A band saw's blade returns upward beside the column, in the open space between the deck and the head, 559 mm apart. It needs a fixed guard there, 400 a year. Sideways sizes count from the cutting run, depths from the frame's front. The rising blade runs at 416 to 417 mm, and the column's wall, which can carry the guard, stands at 430 mm. Blades are 3 to 16 mm wide, centred 50 mm deep, and move at up to 260 m/min. Deck and head floor are open for the blade from the front to 83 mm deep and from 412 mm to the column. The blade is an endless loop, put in by hand from the front without taking the guard off, yet a finger mustn't get in. The guard also limits the size of the work: at least 350 mm must stay clear, and more is welcome.

A fixed guard that still lets an endless loop in has to be open along its whole height, so the question is where to put the slit.

I fold a U from 2 mm S235, 85 mm deep, with its back flange welded to the column. The front flange is only 15 mm wide and stops 5 mm short of the column. The blade goes in edge first through that slit and then moves about 11 mm sideways to its run. A finger doesn't pass 5 mm, and since the slit lies beside the blade's line, a blade that jumps forward meets the flange.

The side wall's outer face stands at 410 mm, which is the clear throat. Its inner face at 412 mm leaves 4 mm to the blade for flutter.

The sheet is laser cut, bent twice and powder coated with the frame; at 400 a year no press tool is worth having.

The model, in FreeCAD:

```python
"""Blade channel."""

import FreeCAD as App
import Part
from FreeCAD import Vector

COVER_T = 2
COLUMN_RIGHT = 430
HEAD_Z = 1325
DECK_Z = 766
THROAT, CHANNEL_DEEP = 410, 85


def fillet_corners(shape, corners, radius):
    """Round the upright edges that stand at corners (x, y)."""
    middles = [Vector(x, y, (DECK_Z + HEAD_Z) / 2) for x, y in corners]
    edges = [e for e in shape.Edges if any(e.CenterOfMass.distanceToPoint(m) < 0.01 for m in middles)]
    return shape.makeFillet(radius, edges)


# the blade goes in through the gap beside the column
near = [(0, COLUMN_RIGHT - 5), (0, THROAT), (CHANNEL_DEEP, THROAT), (CHANNEL_DEEP, COLUMN_RIGHT)]
far = [
    (COVER_T, COLUMN_RIGHT - 5),
    (COVER_T, THROAT + COVER_T),
    (CHANNEL_DEEP - COVER_T, THROAT + COVER_T),
    (CHANNEL_DEEP - COVER_T, COLUMN_RIGHT),
]
points = [Vector(x, y, DECK_Z) for x, y in near + far[::-1]]
profile = Part.Face(Part.makePolygon(points + points[:1]))
channel = profile.extrude(Vector(0, 0, HEAD_Z - DECK_Z))

# bent with an inside radius of the sheet's thickness
channel = fillet_corners(channel, near[1:3], 2 * COVER_T)
channel = fillet_corners(channel, far[1:3], COVER_T)

result = channel
Part.show(result)
```
